- Closes the back of a switchgear unit's base, behind a duct that takes hot gas after an internal fault. It must let that gas out low down, away from the operator in front.
- Datum: the unit's middle and the floor.
- Base sides: each has a flat rear flange from 470 mm outward, against whose inner face the panel lies. Their 5 mm holes are 482 mm from the middle, at 40, 220 and 400 mm height.
- Gas tank: its underside is at 463 mm. Its side walls hang below that, with 982 mm between them.
- Gas enters the duct through an 80 mm bursting disc that opens at 2 bar.
- In service no 1 mm wire may pass through the vents.
- Kiosk, unheated, up to 40 °C. Used once at most: a unit that has vented is replaced.
- 600 a year.

The vents must be shut for decades and then open at a low pressure, without hinges or seals that could stick. So the flaps are part of the sheet. Three U-shaped slits, 0.8 mm wide, each free a flap 220 mm wide and 100 mm high that hangs from its upper edge. The slit is narrower than a 1 mm wire.

Gas bends the flaps outward from their lower edge, 46 mm above the floor, and so leaves toward the ground. In 1 mm sheet with a yield near 250 MPa, the bend line gives way at 250 × 1² / 4 = 63 N mm per mm, which takes 2 × 63 / 100² = 0.013 MPa, or 0.13 bar. Sheet of 2 mm would need four times that. Venting is still to be tested.

The panel alone can't stand that pressure. Only its sides are held, by flanges 940 mm apart, so at 0.13 bar it would have to carry 0.0126 × 940² / 8 = 1390 N mm per mm, 22 times what the sheet bears. It would bow out before the flaps open, and let hot gas up past its top edge. So two galvanised steel angles of 50 × 50 × 5 mm, 990 mm long, lie across its outside, riveted to both flanges, with their lower edges 150 and 385 mm above the floor. The lower one's outward leg is at its foot, the upper one's at its top. They stand out 50 mm, less than the open flaps.

Either angle, with a section modulus of 3050 mm³, could bear the whole panel's 0.0126 × 458 × 940² / 8 = 637,000 N mm at 209 MPa. Between them the sheet carries 0.0126 × 185² / 8 = 54 N mm per mm, within its 63. Below the lower angle it would have to carry 0.0126 × 146² / 2 = 134, so it may bow out there before the flaps open, but that gas too leaves at the floor. The sheet moves out 2 mm, the flanges' thickness, before it meets the angles. Until the vents give, a gap of about 3 mm therefore opens at its top edge and lets a little gas up.

The upper angle shares the panel's top rivets. The lower one has two of its own at each end, 175 and 190 mm above the floor, and the designer of the base sides is asked for these 5 mm holes in both flanges, 482 mm from the middle. All are blind rivets, as no nut can be reached inside the shut duct; those through an angle grip 8 mm.

The 981 × 458 mm panel is laser cut from galvanised steel and fits between the tank's side walls. The model below is of the panel alone, with the rivets' holes; the two angles are separate pieces and aren't in it.

The part in OpenSCAD (millimetres):

```openscad
// Rear panel.

$fn = 96;

SHEET = 2;  // most panels, bent to an inside radius of one thickness
BEND = 2 * SHEET;
BAY_PITCH = 328;
BAY_X = [-BAY_PITCH, 0, BAY_PITCH];
RIVET_HOLE = 5;
WALL = 3;
TANK_X = 494;
INNER_X = TANK_X - WALL;
TANK_SUMP = 463;
REAR_SHEET = 1;
REAR_RIVETS = [for (x = [-482, 482], z = [40, 175, 190, 220, 400]) [x, z]];  // 175 and 190 also hold the lower angle, 400 the upper one
FLAP = [110, 46, 146];  // half width, foot and top of a relief flap
FLAP_SLIT = 0.8;
FLAP_RADIUS = 10;  // inside the slit
SLIT = 0.6;
eps = 0.01;

module rect(u0, u1, v0, v1, radius) {
    offset(r = radius) offset(delta = -radius)
        translate([u0, v0]) square([u1 - u0, v1 - v0]);
}

// A flap with its two lower corners rounded.
module tongue(half, foot, top, radius) {
    hull() {
        for (side = [-1, 1])
            translate([side * (half - radius), foot + radius]) circle(radius);
        translate([-half, foot + radius]) square([2 * half, top - foot - radius]);
    }
}

// The slit that frees a flap on three sides.
module flap_slit() {
    half = FLAP[0];
    foot = FLAP[1];
    top = FLAP[2];
    difference() {
        tongue(half + FLAP_SLIT / 2, foot - FLAP_SLIT / 2, top, FLAP_RADIUS + FLAP_SLIT);
        tongue(half - FLAP_SLIT / 2, foot + FLAP_SLIT / 2, top + eps, FLAP_RADIUS);
    }
}

// Sketches in x and z, extruded from y = 0 toward +y.
module front(thick) {
    translate([0, thick, 0]) rotate([90, 0, 0]) linear_extrude(thick) children();
}

front(REAR_SHEET) difference() {
    rect(-INNER_X + 0.5, INNER_X - 0.5, BEND, TANK_SUMP - SLIT, 3);
    for (x = BAY_X) translate([x, 0]) flap_slit();
    for (p = REAR_RIVETS) translate(p) circle(d = RIVET_HOLE);
}
```
